- In the van a cord ties the drone down by its front legs. This part gives the cord's loop a place to hook on.
- Leg: straight round aluminium tube, 20.64 mm across, painted, leaning 25° from upright. The part slides on from the top end before the leg is fitted, and its middle sits 147 mm below the leg's upper reference point.
- Cord: 4 mm thick, pulling down along the leg with up to 100 N. The loop must drop in from above by hand.
- No holes in the tube.
- Outdoors in all weathers; 1,000 a year.

With no holes allowed, the part has to hold by its grip on the tube, so I make it a sleeve to be bonded on. It is 44 mm long: 100 N over some 2,800 mm² of bond is under 0.04 MPa.

Glass-filled nylon is stiff enough for the hook and can be moulded in one piece with it. The bore is 20.8 mm in the middle and opens at 0.5° toward each end, so that two slides can leave it. The adhesive fills the difference. The outside is 27 mm, which leaves a wall of about 3 mm.

The horn is a flat fin, 4 mm thick, rising beside the sleeve. The notch between them widens from about 5 mm at its floor to 10 mm at its mouth, so the loop finds its way in and settles close to the tube, where it hardly bends the fin.

The model, in build123d:

```python
"""Leg clip. A sleeve with a horn, on each front leg."""

from math import radians, sin, tan
from build123d import *

DRAFT = 1
LEG_BORE = 20.8
CLIP_D = 27
CLIP_H = 44


def slope(length, angle=DRAFT):
    return length * tan(radians(angle))


def counterclockwise(points):
    area = sum(p[0] * q[1] - q[0] * p[1] for p, q in zip(points, points[1:] + points[:1]))
    return points if area > 0 else points[::-1]


def corners(points):
    """Each corner of an outline, with the ways to its neighbours and its radius."""
    points = counterclockwise(list(points))
    spots = [Vector(p[0], p[1]) for p in points]
    for k, p in enumerate(spots):
        yield p, (spots[k - 1] - p).normalized(), (spots[(k + 1) % len(spots)] - p).normalized(), (*points[k], 0)[2]


def outline(points, plane=Plane.XY):
    """A face from corners (x, y) or (x, y, radius)."""
    bends, edges = [], []
    for p, back, ahead, r in corners(points):
        half = radians(back.get_angle(ahead)) / 2
        bends.append((p + back * (r / tan(half)), p + (back + ahead).normalized() * (r / sin(half) - r), p + ahead * (r / tan(half))) if r else (p,))
    for bend, following in zip(bends, bends[1:] + bends[:1]):
        if len(bend) > 1:
            edges.append(Edge.make_three_point_arc(*bend))
        if (following[0] - bend[-1]).length > 1e-5:
            edges.append(Edge.make_line(bend[-1], following[0]))
    return plane * Face(Wire(edges))


def peg(start, way, d, length, draft=0):
    """A round boss or bore, narrowing by the draft angle."""
    plane = Plane(origin=start, z_dir=way)
    return Solid.make_cone(d / 2, d / 2 - slope(length, draft), length, plane) if draft else Solid.make_cylinder(d / 2, length, plane)


def flank(y):
    """The x-z plane at y; it faces -y."""
    return Plane.XZ.offset(-y)


Z = Vector(0, 0, 1)
SIDES = (1, -1)

horn = [(12, -CLIP_H / 2 + 2), (27, -2, 6), (32, 14, 2), (24, 16, 2), (19, 4, 2), (12, 4)]
with BuildPart() as clip:
    Cylinder(CLIP_D / 2, CLIP_H)
    chamfer(clip.edges().filter_by(GeomType.CIRCLE), 1)
    extrude(outline(horn, flank(0)), 2, both=True)
    add([peg((0, 0, 0), s * Z, LEG_BORE, CLIP_H / 2, -0.5) for s in SIDES], mode=Mode.SUBTRACT)

result = clip.part
```
